A cocked throwing arm has to be held until the operator pulls a cord. This part, on a clay target thrower, holds it and lets it go. Datum: its pivot axis, which lies across the machine; y forward, z up.

- Pivot: a turning hub with a 17.5 mm collar and an 8 mm bolt. This part is clamped against the collar.
- Arm tip: 2.5 mm thick, its underside at z = 72.7 mm, its end at y = −13.5 mm. It presses sideways on this part's flat face with 12 N. Hold it over at least 6 mm and clear it by at least 2 mm.
- Fixed rod: 9.5 mm across, at y = 24, z = 0, available as a stop.
- Return spring: 1.5 mm wire, from a tab at y = 61, z = 14; about 45 N at rest.
- Cord: 4 mm, pulled to the rear with at most 40 N.
- Outdoors; 2,000 a year.

Only 12 N presses on the flat face, so the shape follows from the travel and not from strength. The front edge holds the arm over 8 mm. Rocking back 8.5 degrees moves it 11 mm at that height, which clears the tip by 3 mm.

A fork round the fixed rod limits both ends of that travel. Its slot is 13.1 mm high: the rod's 9.5 mm plus 24 mm × sin 8.5°. It is open in front.

The spring hooks in 29 mm above the pivot and the cord is tied 91 mm above it. The spring's 45 N, rising to about 58, then ask only 58 × 28 / 91 = 18 N at the cord.

It is laser cut from 4.76 mm S355 plate, tumbled so that the edges don't fray the cord, and zinc plated. The 8.5 mm pivot hole only takes the clamping bolt; the hub does the turning.

CAD program (FreeCAD, mm):

```python
"""Trigger: origin on its pivot. Here x is the brief's y (forward) and y is its z (up); the thickness runs along z, away from the collar."""

from math import radians, sin
import FreeCAD as App
import Part
from FreeCAD import Vector

PLATE = 4.76
TRIGGER_Y = -181
ROD_Y = -157
HUB_BORE = 8.5
PULL = 8.5
ROD_D, FORK_AT = 9.525, ROD_Y - TRIGGER_Y  # its fork stops it both ways on the fixed rod, whose hole is drilled in one jig with the pivot's
FORK_TOP, FORK_LOW = ROD_D / 2, -ROD_D / 2 - FORK_AT * sin(radians(PULL))
TRIGGER_LINE = [(-10, -29, 3), (8, -29, 8), (10, -15, 3), (FORK_AT + 7, -15, 3), (FORK_AT + 7, FORK_LOW), (FORK_AT - 7, FORK_LOW, 3), (FORK_AT - 7, FORK_TOP, 3),
                (FORK_AT + 7, FORK_TOP), (FORK_AT + 7, 11, 3), (8.2, 11, 5), (-11.4, 100, 4), (-30, 100, 8), (-11, 22, 20)]
CORD_AT, RETURN_AT, TRIGGER_EYE = (-19, 91), (-2.5, 29), 5


def polygon(points, thickness):
    """A plate through the points; a third number rounds that corner."""
    outline = Part.makePolygon([Vector(p[0], p[1], 0) for p in points + points[:1]])
    plate = Part.Face(outline).extrude(Vector(0, 0, thickness))
    for x, y, radius in (p for p in points if len(p) == 3):
        corner = Vector(x, y, thickness / 2)
        edge = min(plate.Edges, key=lambda e: e.CenterOfMass.distanceToPoint(corner))
        plate = plate.makeFillet(radius, [edge])
    return plate


holes = [Part.makeCylinder(HUB_BORE / 2, PLATE)]
for x, y in (CORD_AT, RETURN_AT):
    holes.append(Part.makeCylinder(TRIGGER_EYE / 2, PLATE, Vector(x, y, 0)))

result = polygon(TRIGGER_LINE, PLATE).cut(holes)
Part.show(result)
```
